Design the wall of the tub of a floor-standing charging station, 300 a year, indoors, IP20. Datum: centre of the plan, bottom edge of the wall; y runs to the rear.

- A 4 mm floor plate is welded inside, flush with the bottom edge. A flat rim, 410 x 320 with R30 corners, is welded on top at z 172, flush outside.
- Front: a sliding head, 77.8 wide and up to z 105.8, passes on the centre line. Its guide bed lies on the floor plate and runs out below it; it must touch nothing else.
- 80 mm fans (holes on a 71.5 square, M4): left wall y 38, right wall y 5, both z 122.
- Right wall: 22 mm buttons at (110, 142) and (70, 97); latch screws M3 at y -100 and 62, z 161.5 and 168, pulling 100 N per latch; switch bracket screws M4 at y -63.5 and -46.5, z 156.
- Rear wall: C20 inlet at x 145, z 30, screws ±21; 22 mm network socket at x 84, z 132.

All openings lie in flat walls, so this is one strip of 1.5 mm DC01, laser cut flat, rolled to R30 at four corners and closed by a seam at the rear. It is powder coated after the tub is welded.

The front opening is 83 wide and runs from z 3 to 107. That leaves 2.6 mm at each side of the head and 1.2 mm above it. The sill lies 1 mm below the floor plate's top, so the guide bed rests on the plate alone. No weld bead may be laid under the bed: it would stand above the plate and tilt it.

The fan guards are cut in the wall itself: four rings of arc slots, 4 mm wide, at radii from 17 to 35, parted by four spokes. A finger can't pass, and no separate grilles are needed. The outer slots end at radius 37, inside the 80 mm frame.

The inlet gets a 32.6 x 24.8 cut-out, and buttons and socket 22.3 mm holes. Screw holes have normal clearance: 3.4 for M3 and 4.5 for M4.

CAD program (build123d, mm):

```python
"""Lower shell. The part's z starts at the wall's bottom edge; the heights among the constants count from the ground, FOOT_H lower."""

import math
from build123d import *

WIDTH, CORNER = 410, 30
DEPTH = 320
SIDE, REAR = WIDTH / 2, DEPTH / 2
SHEET, PLATE, BASE_T = 1.5, 3, 4
FOOT_H = 8
FLOOR = FOOT_H + BASE_T
LEDGE = 183
OPENING_W, OPENING_TOP, OPENING_R = 83, 115, 3
SILL_Z = FLOOR - 1  # clear of the rail bed, which lies on the base plate alone
CLEAR = {2.5: 2.9, 3: 3.4, 4: 4.5, 5: 5.5, 6: 6.6}  # ISO 273 medium
LATCH_YS = (-100, 62)
LATCH_SCREWS_Z = (-7, -13.5)
BED_T = 3
RAIL_Z = FLOOR + BED_T
CARRIAGE_H = 16
CARRIAGE_Y = -61
SADDLE_Z, SADDLE_W, SADDLE_T, SADDLE_REAR = RAIL_Z + CARRIAGE_H, 70, 7, 37
POST_Y = CARRIAGE_Y + SADDLE_REAR  # its rear face
FAN_YS = (38, 5)
FAN_Z = 130
FAN_HOLES = [(a, b) for a in (-35.75, 35.75) for b in (-35.75, 35.75)]  # 80 mm fan, 71.5 square
INLET_SPOT, INLET_CUT, INLET_SCREWS = (145, 38), (32.6, 24.8), (-21, 21)  # IEC 60320 C20
STOP_SPOT, START_SPOT, BUTTON_HOLE = (110, 150), (70, 105), 22.3  # y and z on the right wall; IEC 60947-5-1
NETWORK_SPOT = (84, 140)
SWITCH_NECK = 10
SWITCH_TRAVEL = 2.5
ROLLER_OUT = 12
HEAD_SWITCH = (SADDLE_W / 2 - SWITCH_TRAVEL + ROLLER_OUT + SWITCH_NECK, POST_Y + 3, SADDLE_Z + SADDLE_T / 2)
SWITCH_FIXINGS = [(14, y) for y in (-8.5, 8.5)]
SWITCH_UP = HEAD_SWITCH[2] - FLOOR
COVER_SWITCH = (SIDE - SHEET - SWITCH_UP, -55, LEDGE - PLATE - 2)
RIGHT = (1, 0, 0)


def front_plane(y):
    """Sketched in x and z; extrudes toward the front."""
    return Plane.XZ.offset(-y)


def side_plane(x):
    """Sketched in y and z; extrudes to the right."""
    return Plane.YZ.offset(x)


def rounds(plane, spots, d, length, mode=Mode.ADD):
    """Round bosses from the plane along its normal, or against it if the length is negative."""
    with Locations(plane), Locations(*[(u, v, length / 2) for u, v in spots]):
        Cylinder(d / 2, abs(length), mode=mode)


def holes(plane, spots, d, depth):
    rounds(plane, spots, d, depth, Mode.SUBTRACT)


def plan(inset):
    """The cabinet's outline, so far inside the tub's outer face."""
    with BuildSketch() as outline:
        RectangleRounded(WIDTH - 2 * inset, DEPTH - 2 * inset, CORNER - inset)
    return outline.sketch


def fan_grille():
    with BuildSketch() as grille:
        for radius in range(17, 36, 6):
            spoke = math.degrees(3.5 / radius)
            with BuildLine(mode=Mode.PRIVATE) as middle:
                CenterArc((0, 0), radius, 45 + spoke, 90 - 2 * spoke)
            with PolarLocations(0, 4):
                SlotArc(middle.wire(), 4)
    return grille.sketch


height, opening_h = LEDGE - PLATE - FOOT_H, OPENING_TOP - SILL_Z
rear, right, left = front_plane(REAR).shift_origin((0, REAR, -FOOT_H)), side_plane(SIDE - SHEET).shift_origin((SIDE - SHEET, 0, -FOOT_H)), side_plane(-SIDE).shift_origin((-SIDE, 0, -FOOT_H))
with BuildPart() as part:
    extrude(plan(0), height)
    extrude(plan(SHEET), height, mode=Mode.SUBTRACT)
    with BuildSketch(front_plane(-REAR)), Locations((0, SILL_Z - FOOT_H + opening_h / 2)):
        RectangleRounded(OPENING_W, opening_h, OPENING_R)
    extrude(amount=-SHEET, mode=Mode.SUBTRACT)
    # fan guards in both side walls
    for wall, fan_y in zip((left, right), FAN_YS):
        extrude(wall * Pos(fan_y, FAN_Z) * fan_grille(), SHEET, dir=RIGHT, mode=Mode.SUBTRACT)
        holes(wall, [(fan_y + y, FAN_Z + z) for y, z in FAN_HOLES], CLEAR[4], SHEET)
    holes(right, [(y, LEDGE + z) for y in LATCH_YS for z in LATCH_SCREWS_Z], CLEAR[3], SHEET)
    holes(right, [STOP_SPOT, START_SPOT], BUTTON_HOLE, SHEET)
    holes(right, [(COVER_SWITCH[1] + y, COVER_SWITCH[2] - z) for z, y in SWITCH_FIXINGS], CLEAR[4], SHEET)
    # rear wall
    with BuildSketch(rear), Locations(INLET_SPOT):
        RectangleRounded(*INLET_CUT, 1)
    extrude(amount=SHEET, mode=Mode.SUBTRACT)
    holes(rear, [(INLET_SPOT[0] + x, INLET_SPOT[1]) for x in INLET_SCREWS], CLEAR[3], SHEET)
    holes(rear, [NETWORK_SPOT], BUTTON_HOLE, SHEET)

result = part.part
```
